This housing encloses either unit of a tandem axial piston pump, the rear one turned half round; 3,000 a year. From the shaft axis and the valve block's joint, spigots of 166 mm at 0 and 176 mm at 203 mm centre its neighbours, and four M20 tie bolts pass through, 67 mm to either side, 104 above and 92 below; inside are a 148 mm cylinder block and a swash plate whose arm follows a 45/25 mm stepped servo piston over 25 mm, 135 mm above the shaft, while a regulator 175 mm up reaches down to that piston. Case oil has up to 4 bar, servo oil 343 bar; cradle oil arrives 31 mm beside the shaft and 98 below, on opposite sides in the two units, and the flange's M20 bolts, on a 250 mm circle 30 degrees above and below horizontal, go in from behind.

The housing needs a large low-pressure room and, above it, a servo cylinder for 343 bar. Ductile iron, sand-cast round one core, gives both in one piece; the core also opens the way for the swash plate's arm.

The room is 178 mm wide, mostly 15 mm clear of the cylinder block. The servo bores are cut in the thick top. Over the 48 mm room at the large end 16 mm of iron remains. As a tube of 24 and 40 mm radius it sees about 73 MPa at full pressure.

A window of 57 x 28 mm in the top pad lets the regulator's lever follow the servo piston through its stroke.

Because the rear unit is turned half round, its delivery lies on the other side. The casing therefore has a cradle gallery on each side, and the valve block feeds one.

Four 54 mm hollows at the outer end give the flange bolts and a spanner room.

CAD program (FreeCAD, mm):

```python
"""Casing.

x runs outward along the shaft from the middle of the valve block, so that the block's joint is at x = 65; z runs up from the shaft.
"""

import math
import FreeCAD as App
import Part
from FreeCAD import Vector

BLOCK_X = 65
CASING_X = 268
PAD_Z, PAD_X, PAD_Y = 175, 230, 67
BARREL_D, HUMP_D, HUMP_Z = 204, 166, 80
MOUNT_CIRCLE = 250
MOUNT_ANGLE = math.radians(30)
TIE_BOLTS = [(y, z) for y in (-67, 67) for z in (104, -92)]
MOUNT_HOLES = [(i * MOUNT_CIRCLE / 2 * math.cos(MOUNT_ANGLE), k * MOUNT_CIRCLE / 2 * math.sin(MOUNT_ANGLE))
               for i in (-1, 1) for k in (-1, 1)]
CASING_HALF = [(0, -114), (86, -112, 20), (88.5, 0), (86, 123, 18), (0, 125)]
SIDE_PAD_Y, LOW_DRAIN, HIGH_DRAIN, DIAMOND_X = 106, (119, -49), (106, 57), 185
SCALLOP_D, SCALLOP_X, VENT_Z = 54, 197, 167
STOCK = 3
DRAFT = 1.2
LEAD_IN = 1.2
LEAD_ANGLE = 30
PLUG_DEPTH = 10
POINT, GUN_POINT = 0.5 / math.tan(math.radians(70)), 0.3  # length of a 140 degree drill's point and of a gun drill's, in diameters
CAVITY_D = 178
INNER_MOUTH_D = 166
OUTER_MOUTH_D = 176
SERVO_Z, SERVO_LARGE_D, SERVO_SMALL_D, LARGE_ROOM_D, SMALL_ROOM_D = 135, 45, 25, 48, 28
WAY_D, WAY_Y, WAY_Z = 5, 33, 102
OWN_X = 100
OTHER_X = 84
CONTROL_X = 112
SMALL_END_X = 222
SMALL_END_Y, ASSIST_Y, ASSIST_Z = -41, 51, 88
FEED_Y = 31
FEED_Z = -98
SUNK = 2.5  # a taper plug under another piece seats so far below the face
CHECKS = [(-WAY_Y, 157), (-ASSIST_Y, ASSIST_Z)]
CHECK_D = 11
CHECK_DEPTH = 16
TALL_SCREWS = [(100, 47), (124, -36)]
SHORT_SCREWS = [(189, 42), (189, -42)]
PORT_RING = (7, 2)
CASING_RING = (180, 3)
SQUEEZED, GROOVE_WIDTH = 0.78, 1.35
DOWN = (0, 0, -1)
OUT = (1, 0, 0)
IN = (-1, 0, 0)
FAR = (0, 1, 0)
NEAR = (0, -1, 0)
M8 = (8, 1.25)
M8F = (8, 1)
G18 = (9.73, 0.907)
G34 = (26.44, 1.814)


def placed(shape, places, way):
    """Copies of a shape at some places, with their z along way."""
    turn = App.Rotation(Vector(0, 0, 1), Vector(way))
    return [shape.transformed(App.Placement(Vector(at), turn).toMatrix()) for at in places]


def cylinders(places, way, d, depth):
    return placed(Part.makeCylinder(d / 2, depth), places, way)


def drill_shape(d, depth, point):
    tip = Part.makeCone(d / 2, 0, point * d, Vector(0, 0, depth))
    return Part.makeCylinder(d / 2, depth).fuse(tip)


def drilled(places, way, d, depth):
    return placed(drill_shape(d, depth, POINT), places, way)


def gun_drilled(places, way, d, depth):
    return placed(drill_shape(d, depth, GUN_POINT), places, way)


def tapped(places, way, thread, depth):
    d, pitch = thread
    core = drill_shape(round(d - pitch, 1), depth + 2 * pitch, POINT)
    return placed(Part.makeCylinder(d / 2, depth).fuse(core), places, way)


def plugged(places, way, sunk=0):
    """The mouth of an oil way, tapped for a taper plug."""
    return tapped(places, way, M8F, PLUG_DEPTH + sunk)


def along(at, way, length):
    return Vector(at) + Vector(way) * length


def slanted(mouth, target):
    """An oil way that is drilled toward another, and a little past it."""
    reach = Vector(target) - Vector(mouth)
    return gun_drilled([mouth], reach, WAY_D, round(reach.Length) + 3)


def ring_seat(places, way, ring):
    """A counterbore for an O-ring round a hole."""
    return cylinders(places, way, ring[0] + 2 * ring[1], SQUEEZED * ring[1])


def lead_in(places, way, d):
    """The chamfer that lets an O-ring into a bore."""
    return placed(Part.makeCone(mouth_d(d) / 2, d / 2, LEAD_IN), places, way)


def mouth_d(d):
    return d + 2 * LEAD_IN * math.tan(math.radians(LEAD_ANGLE))


def gland_sizes(ring):
    """Inner and outer diameter and depth of a groove in a face."""
    return ring[0], ring[0] + 2 * GROOVE_WIDTH * ring[1], SQUEEZED * ring[1]


def gland(places, way, ring):
    """An O-ring's groove in a face."""
    inner, outer, depth = gland_sizes(ring)
    groove = Part.makeCylinder(outer / 2, depth).cut(Part.makeCylinder(inner / 2, depth))
    return placed(groove, places, way)


def at_x(x, points):
    return [(x, y, z) for y, z in points]


def at_y(y, points):
    return [(x, y, z) for x, z in points]


def at_z(z, points):
    return [(x, y, z) for x, y in points]


def plain(d, start, end):
    return [(d, start), (d, end)]


def box_corners(u0, v0, u1, v1, r=0):
    return [(u0, v0, r), (u1, v0, r), (u1, v1, r), (u0, v1, r)]


def both_halves(half):
    return half + [(-u, *rest) for u, *rest in half[::-1] if u]


def on_side(side, level, u, v):
    """A point on the plane that is square to the axis named by side."""
    if side == "X":
        return Vector(level, u, v)
    if side == "Y":
        return Vector(u, level, v)
    return Vector(u, v, level)


def directions(corners, i):
    """A corner and the unit vectors from it to its neighbours."""
    corner = Vector(corners[i][0], corners[i][1], 0)
    last, following = corners[i - 1], corners[(i + 1) % len(corners)]
    back = Vector(last[0], last[1], 0) - corner
    ahead = Vector(following[0], following[1], 0) - corner
    back.normalize()
    ahead.normalize()
    return corner, back, ahead


def outline(side, level, corners):
    """Draws a polygon with rounded corners."""
    runs = []
    for i, (u, v, *radius) in enumerate(corners):
        corner, back, ahead = directions(corners, i)
        run = [corner]
        if any(radius):
            r = radius[0]
            half = back.getAngle(ahead) / 2
            inward = back + ahead
            inward.normalize()
            reach = r / math.tan(half)
            run = [corner + back * reach, corner + inward * (r / math.sin(half) - r), corner + ahead * reach]
        runs.append([on_side(side, level, p.x, p.y) for p in run])
    edges = []
    for run, following in zip(runs, runs[1:] + runs[:1]):
        if len(run) == 3:
            edges.append(Part.Arc(*run).toShape())
        edges.append(Part.LineSegment(run[-1], following[0]).toShape())
    return Part.Wire(edges)


def slab(side, level, corners, length):
    return Part.Face(outline(side, level, corners)).extrude(on_side(side, length, 0, 0))


def shrunk(corners, d):
    """The corners of an outline that is offset inward."""
    inner = []
    for i, (u, v, *radius) in enumerate(corners):
        corner, back, ahead = directions(corners, i)
        a, b = back * -1, ahead
        k = d / (1 + a.dot(b))
        r = radius[0] - d if any(radius) else 0
        inner.append((u - (a.y + b.y) * k, v + (a.x + b.x) * k, r))
    return inner


def drafted(corners, start, end, taper):
    """Extrudes an outline along y, with draft."""
    inset = abs(end - start) * math.tan(math.radians(taper))
    return Part.makeLoft([outline("Y", start, corners), outline("Y", end, shrunk(corners, inset))], True, True)


def blend(pattern, parts, r):
    """Rounds the corners where the last feature meets the casting."""
    old = Part.Compound([e for part in parts for e in part.Edges])
    corners = []
    for e in pattern.Edges:
        middle = Part.Vertex(e.valueAt((e.FirstParameter + e.LastParameter) / 2))
        if middle.distToShape(old)[0] > 0.01:
            corners.append(e)
    return pattern.makeFillet(r, corners)


SERVO_PLUG = (SMALL_END_X, 65, SERVO_Z)
FEED_WAYS = [(y, FEED_Z) for y in (-FEED_Y, FEED_Y)]  # the valve block feeds the one on the unit's delivery side
CASING_CUTS = {
    "inner mouth": cylinders([(BLOCK_X, 0, 0)], OUT, INNER_MOUTH_D, 25),
    "outer mouth": cylinders([(CASING_X, 0, 0)], IN, OUTER_MOUTH_D, 25),
    "inner ring": gland([(BLOCK_X, 0, 0)], OUT, CASING_RING),
    "outer ring": gland([(CASING_X, 0, 0)], IN, CASING_RING),
    "tie bolts": drilled(at_x(CASING_X, TIE_BOLTS), IN, 22, CASING_X - BLOCK_X),
    "inner spring pin": drilled([(BLOCK_X, 0, -104)], OUT, 8, 9),
    "outer spring pin": drilled([(CASING_X, 0, 106)], IN, 8, 9),
    "large room": cylinders([(BLOCK_X, 0, SERVO_Z)], OUT, LARGE_ROOM_D, 51),
    "large bore": cylinders([(BLOCK_X, 0, SERVO_Z)], OUT, SERVO_LARGE_D, 134),
    "small room": cylinders([(CASING_X, 0, SERVO_Z)], IN, SMALL_ROOM_D, 49),
    "small bore": cylinders([(BLOCK_X + 134, 0, SERVO_Z)], OUT, SERVO_SMALL_D, 21),
    "large lead-in": lead_in([(BLOCK_X, 0, SERVO_Z)], OUT, LARGE_ROOM_D),
    "small lead-in": lead_in([(CASING_X, 0, SERVO_Z)], IN, SMALL_ROOM_D),
    "window": [slab("Z", 105, box_corners(140, -14, 197, 14, 10), 200)],
    "low drain": tapped(at_y(-SIDE_PAD_Y, [LOW_DRAIN]), FAR, G34, 20),
    "low drain way": drilled(at_y(-SIDE_PAD_Y, [LOW_DRAIN]), FAR, 22, 45),
    "high drain": tapped(at_y(SIDE_PAD_Y, [HIGH_DRAIN]), NEAR, G34, 20),
    "high drain way": drilled(at_y(SIDE_PAD_Y, [HIGH_DRAIN]), NEAR, 22, 52),
    "regulator screws": tapped(at_z(PAD_Z, TALL_SCREWS + SHORT_SCREWS), DOWN, M8, 17),
    "name plate rivets": drilled([(LOW_DRAIN[0], -SIDE_PAD_Y, z) for z in (25, -18)], FAR, 2, 5),
    "check rooms": cylinders(at_x(BLOCK_X, CHECKS), OUT, CHECK_D, CHECK_DEPTH),
    "check ways": drilled(at_x(BLOCK_X, CHECKS), OUT, 8, OWN_X - BLOCK_X + 3),
    "servo supply riser": slanted((OWN_X, -WAY_Y, PAD_Z + 1), (OWN_X, -ASSIST_Y, ASSIST_Z)),
    "own delivery": drilled([(BLOCK_X, ASSIST_Y, ASSIST_Z)], OUT, WAY_D, OWN_X - BLOCK_X + 3),
    "own riser": slanted((OWN_X, WAY_Y, PAD_Z + 1), (OWN_X, ASSIST_Y, ASSIST_Z)),
    "other delivery": drilled([(BLOCK_X, WAY_Y, WAY_Z)], OUT, WAY_D, OTHER_X - BLOCK_X + 3),
    "other riser": gun_drilled([(OTHER_X, WAY_Y, PAD_Z)], DOWN, WAY_D, 76),
    "cradle galleries": gun_drilled(at_x(CASING_X, FEED_WAYS), IN, WAY_D, CASING_X - BLOCK_X),
    "gallery rings": ring_seat(at_x(BLOCK_X, [(-WAY_Y, WAY_Z), (WAY_Y, WAY_Z), (ASSIST_Y, ASSIST_Z), *FEED_WAYS]), OUT, PORT_RING),
    "cradle rings": ring_seat(at_x(CASING_X, FEED_WAYS), IN, PORT_RING),
    "large end way": drilled([(CONTROL_X, 0, PAD_Z)], DOWN, WAY_D, 20),
    "small end gallery": gun_drilled([(CASING_X, SMALL_END_Y, SERVO_Z)], IN, WAY_D, CASING_X - OWN_X + 3),
    "cross way seat": cylinders([along(SERVO_PLUG, FAR, 10)], NEAR, 22, 10),
    "small end cross way": gun_drilled([SERVO_PLUG], NEAR, WAY_D, SERVO_PLUG[1] - SMALL_END_Y + 3),
    "cross plug": tapped([SERVO_PLUG], NEAR, G18, 10),
    "air vent": gun_drilled([(CASING_X, 0, VENT_Z)], IN, WAY_D, 75),
    "end plugs": plugged([(CASING_X, SMALL_END_Y, SERVO_Z), (CASING_X, 0, VENT_Z)], IN, SUNK),
}


def casing_pattern():
    start, end, top = BLOCK_X - STOCK - 1, CASING_X + STOCK + 1, PAD_Z + STOCK
    housing = slab("X", start, both_halves(CASING_HALF), end - start)
    housing = housing.multiFuse(cylinders([(start, 0, 0)], OUT, BARREL_D, end - start)).removeSplitter()
    housing = housing.makeFillet(12, [e for e in housing.Edges
                                      if e.BoundBox.XLength > 100 and 40 < abs(e.CenterOfMass.z) < 60])

    # hump and vent boss over the servo's small end
    hump = cylinders([(PAD_X - 5, 0, HUMP_Z)], OUT, HUMP_D, end - PAD_X + 5)[0]
    vent = slab("X", PAD_X - 5, both_halves([(20, 150), (9, top - 1, 10)]), end - PAD_X + 5)

    # regulator pad
    pad = slab("Z", 110, [(start, -PAD_Y), (PAD_X - 1, -PAD_Y, 12), (PAD_X + 0.5, 0), (PAD_X - 1, PAD_Y, 12), (start, PAD_Y)],
               top - 110)
    shoulders = slab("X", start, box_corners(-PAD_Y, 110, PAD_Y, SERVO_Z), PAD_X - 14 - start)
    shoulders = shoulders.multiFuse(cylinders(at_x(start, TIE_BOLTS[::2]), OUT, 38, PAD_X - 14 - start)).removeSplitter()
    shoulders = shoulders.makeFillet(8, [e for e in shoulders.Edges
                                         if e.BoundBox.XLength > 100
                                         and abs(abs(e.CenterOfMass.y) - PAD_Y) < 0.1 and 120 < e.CenterOfMass.z < 130])

    pattern = housing.fuse(hump).fuse(vent).removeSplitter()
    pattern = pattern.fuse(pad).removeSplitter()
    pattern = pattern.fuse(shoulders).removeSplitter()
    sides = box_corners(start, -150, end, top)
    pattern = pattern.common(drafted(sides, 0, -120, DRAFT).fuse(drafted(sides, 0, 120, DRAFT))).removeSplitter()

    # room for the mounting bolts
    for room in cylinders(at_x(SCALLOP_X, MOUNT_HOLES), OUT, SCALLOP_D, 100):
        pattern = pattern.cut(room)
    before = pattern.removeSplitter()
    floors = placed(Part.makeCone(5, SCALLOP_D / 2, 6), at_x(SCALLOP_X - 6, MOUNT_HOLES), OUT)
    pattern = before
    for floor in floors:
        pattern = pattern.cut(floor)
    pattern = blend(pattern.removeSplitter(), [before, *floors], 4)

    # name pad, round the low drain
    x, z = LOW_DRAIN
    name_pad = drafted([(x - 27, z - 27, 26), (x + 27, z - 27, 26), (x + 27, 34, 9), (x - 27, 34, 9)],
                       -80, -SIDE_PAD_Y - 2, 4)
    pattern = blend(pattern.fuse(name_pad).removeSplitter(), [pattern, name_pad], 4)

    # diamond pad
    diamond = drafted([(DIAMOND_X, -66, 12), (DIAMOND_X + 39, 0, 20), (DIAMOND_X, 66, 12), (DIAMOND_X - 39, 0, 20)],
                      80, SIDE_PAD_Y + 2, 4)
    pattern = pattern.fuse(diamond).removeSplitter()
    boss = Part.makeCone(28, 26, SIDE_PAD_Y + 2 - 80, Vector(HIGH_DRAIN[0], 80, HIGH_DRAIN[1]), Vector(FAR))
    pattern = blend(pattern.fuse(boss).removeSplitter(), [pattern, boss], 4)

    plug_boss = Part.makeCone(11, 10, 23, along(SERVO_PLUG, NEAR, 20), Vector(FAR))
    return pattern.fuse(plug_boss).removeSplitter()


def casing_core():
    """The rooms of the rotating group, the swash plate's arm and the servo, with their prints."""
    barrel = (plain(INNER_MOUTH_D - 2 * STOCK, BLOCK_X - 40, 78) + plain(CAVITY_D, 87, 250)
              + plain(OUTER_MOUTH_D - 2 * STOCK, 254, CASING_X + 40))
    section = [(0, barrel[0][1]), *barrel, (0, barrel[-1][1]), (0, barrel[0][1])]
    section = Part.Face(Part.makePolygon([Vector(x, d / 2, 0) for d, x in section]))
    core = section.revolve(Vector(0, 0, 0), Vector(1, 0, 0), 360)
    for start, roof in ((124, 103), (144, 111)):
        core = core.fuse(slab("X", start, box_corners(-25, 60, 25, roof, 5), 234 - start))
    core = core.fuse(cylinders([(BLOCK_X - 40, 0, SERVO_Z)], OUT, SERVO_LARGE_D - 2 * STOCK, 170)[0])
    core = core.fuse(slab("Z", 100, box_corners(143, -11, 194, 11, 8), SERVO_Z - 100))
    return core.removeSplitter()


piece = casing_pattern().cut(casing_core())

# inner and outer joint, regulator pad, name pad and diamond pad
piece = piece.common(Part.makeBox(CASING_X - BLOCK_X, 2 * SIDE_PAD_Y, 400, Vector(BLOCK_X, -SIDE_PAD_Y, PAD_Z - 400)))

for tools in CASING_CUTS.values():
    for tool in tools:
        piece = piece.cut(tool)

result = piece.removeSplitter()
Part.show(result)
```
